A pair of thrust bearings, 22 mm outside, sits in a bore in an aluminium wall, and this part must clamp their outer rings against 1,080 N of thrust. The pair's face lies 1 mm below the wall, or up to 0.24 mm deeper with a narrow pair; the inner ring is 13.6 mm across, and a 14.5 mm collar turns with it through the part. Measured from the bearing axis, the wall offers six M3 threads at 11.5 mm either side, 8 mm up and down, and at 18 mm either side, level. The part lies in a channel 44 mm wide. Two 7 mm buffers stand 17.5 mm either side and 12 mm below the axis, and screw heads on a moving carriage stop 9 mm from the wall, or about 3 mm nearer in an overrun. Yearly need: 5,000.

The clamp must land on the outer rings whatever the pair's width. A round nose, 21.95 mm across, therefore follows them 1 mm into the bore, while the plate stands 0.4 mm off the wall. With a pair 0.24 mm narrow, 0.16 mm of that gap is left, so the screws still pull on the bearings and not on the wall.

The nose's mouth opens to 18 mm, well clear of the inner ring. Behind it the bore is 16 mm, which leaves 0.75 mm round the collar.

C45 gives a stiff plate only 2.6 mm thick, which saves room for the carriage. It is milled from flat bar, with nose and back in one set-up so that they are parallel. The outline is 43 x 28 mm, and its flanks slope to pass the buffers by 0.3 mm. Six 3.4 mm holes take the screws.

CAD program (CadQuery, mm):

```python
"""Bearing retainer. X runs away from the wall, whose face is at x = 0; the bearing axis lies at y = 0, z = 23."""

import cadquery as cq

AXIS_Z = 23
LEAD_IN = 0.3
CLEARANCE = {2.2: 2.7, 2.5: 2.9, 3: 3.4, 4: 4.5, 5: 5.5}  # from M2.5, ISO 273 medium
RETAINER_FACE, RETAINER_W, RETAINER_H, RETAINER_FLATS, RETAINER_BORE = 3, 43, 28, (22, 2), 16
RETAINER_SCREWS = [(s * y, AXIS_Z + z) for s in (-1, 1) for y, z in ((11.5, 8), (18, 0), (11.5, -8))]
RETAINER_R = 1.5
RETAINER_GAP = 0.4  # to the wall, so that the nose still clamps a pair of bearings that is 0.24 under width
RETAINER_NOSE_D, RETAINER_NOSE_BORE = 21.95, 18  # it bears on the outer ring only
THRUST_X = -1  # the pair lies below the wall's face, and the retainer's nose follows it into the bore


def across(x):
    """The plane square to the bearing axis at x; its coordinates are y and z."""
    return cq.Workplane("YZ", origin=(x, 0, 0))


def both_sides(half):
    """A closed outline from its +y half, listed upward."""
    return [*half, *((-y, z) for y, z in reversed(half))]


def retainer_outline():
    top, side = RETAINER_FLATS
    return both_sides([(w / 2, AXIS_Z + h / 2) for w, h in ((top, -RETAINER_H), (RETAINER_W, -side), (RETAINER_W, side), (top, RETAINER_H))])


relief = (RETAINER_NOSE_BORE - RETAINER_BORE) / 2
nose = across(THRUST_X).moveTo(0, AXIS_Z).circle(RETAINER_NOSE_D / 2).extrude(RETAINER_GAP - THRUST_X)
retainer = (
    across(RETAINER_GAP)
    .polyline(retainer_outline())
    .close()
    .extrude(RETAINER_FACE - RETAINER_GAP)
    .edges("|X")
    .fillet(RETAINER_R)
    .union(nose)
    .copyWorkplane(across(RETAINER_FACE))
    .pushPoints([(0, AXIS_Z)])
    .hole(RETAINER_BORE)
)
retainer = (
    retainer.faces(">X")
    .edges()
    .chamfer(LEAD_IN)
    .faces("<X")
    .edges(cq.selectors.RadiusNthSelector(-1))
    .chamfer(LEAD_IN)
    .faces("<X")
    .edges(cq.selectors.RadiusNthSelector(0))
    .chamfer(relief)
    .copyWorkplane(across(RETAINER_FACE))
    .pushPoints(RETAINER_SCREWS)
    .hole(CLEARANCE[3])
)

result = retainer
```
